Four of these hold an electric cylinder together, drawing its two end caps and the barrel between them onto the motor flange.

- At the bottom, the aluminium flange has M6 threads 14 mm deep.
- From the flange's face to the top cap's outer face is 648 mm.
- On the way each one passes 6.6 mm holes in both caps and runs 7 mm from the barrel's surface, centre to surface.
- An M6 lock nut, at most 8 mm high, goes on at the top.
- The leg can pull with 6,440 N, shared by the four.
- Indoor use. A machine has six cylinders, so we need 2,880 a year.

Each rod carries 6,440 / 4 = 1,610 N from the leg's pull. On an M6 thread's 20.1 mm² that is 80 MPa, which leaves C45 plenty for the tightening load.

The stock is 6.35 mm bright bar. It passes the 6.6 mm holes as it is, so at 2,880 a year only the ends need work. Both are turned to 6 mm over 20 mm and threaded for 17 mm, with a small lead at the tip. The two ends are alike, so the rod can't be fitted the wrong way round.

Length is 12 + 648 + 10 = 670 mm. The 12 mm in the flange is twice the thread's diameter, suitable for aluminium, and stays 2 mm short of the thread's end. The 10 mm at the top takes the lock nut with at least 2 mm showing. Zinc plating is enough indoors.

The model, in CadQuery:

```python
"""Tie rod."""

import cadquery as cq

FLANGE_Z = 295
FLANGE_H = 35
CAP_Z = FLANGE_Z + FLANGE_H
CAP_H = 28
BARREL_Z = CAP_Z + CAP_H
BARREL_L = 600
TIE_D = 6.35
TIE_IN = 12
TIE_OUT = 10
TIE_THREAD = 17
TIE_END = [(0, 0), (4.6, 0), (6, 0.7), (6, TIE_THREAD + 3), (TIE_D, TIE_THREAD + 3)]
FRONT_Z = BARREL_Z + BARREL_L
FRONT_H = 20
TIE_L = FRONT_Z + FRONT_H + TIE_OUT - CAP_Z + TIE_IN


def turned(profile):
    """Revolves (diameter, z) corners about z."""
    return (
        cq.Workplane("XZ")
        .polyline([(d / 2, z) for d, z in profile])
        .close()
        .revolve(360, (0, 0), (0, 1))
    )


rod = turned([*TIE_END, *[(d, TIE_L - z) for d, z in reversed(TIE_END)]])

result = rod
```
